A demolition arm tilts its tool through a rocker, made of two of these links side by side. Each link joins two 25 mm pins, 135 mm apart, and both pins must stand still in it. A small flag, welded onto the finished left link beside each pin's head, meets a flat on the head and keeps the pin from turning. The first pin turns in a tube on the arm, 111 mm long, with a link at each end; at the second the tilt cylinder and a push rod meet. The rocker swings between 44° and 127° from the line that joins its fixed pin to the tool's pivot, 90 mm away. The tool holder moves in the same plane and has a 30 mm radius round that pivot. The cylinder's 22 kN puts up to 9 kN of pull on each link, and somewhat less push. It works next to the breaker, in grit. 300 a year.

The link only pulls and pushes between two pins, so it is a flat bar with round ends, laser-cut from 10 mm S355.

Its width is settled by the tool holder. At 44° the link's centreline passes 90 x sin 44° = 62 mm from the tool's pivot. Less the holder's 30 mm and half of a 50 mm link, 7 mm remains. A wider link would soon touch.

At 50 mm wide the steel beside each pin measures 25 x 10 mm, and 9 kN gives 36 MPa there. The pressure on the pin is the same. That leaves a wide margin for the breaker's shaking.

The holes are reamed to 25 mm with no bushes, since the pins don't turn in them. The wear is then in the tube, the push rod and the cylinder's eye, which can be greased. The sides stay parallel from end to end, and the link is symmetrical, so it fits either side and either way round.

CAD program (CadQuery, mm):

```python
"""Tilt link."""

import cadquery as cq

LINK_L = 135
LINK_T = 10
PIN = 25


# the rocker: its pins stand still in it
result = (
    cq.Workplane("XY")
    .center(LINK_L / 2, 0)
    .slot2D(LINK_L + 2 * 25, 2 * 25)
    .extrude(LINK_T)
    .pushPoints([(-LINK_L / 2, 0), (LINK_L / 2, 0)])
    .circle(PIN / 2)
    .cutThruAll()
)
```
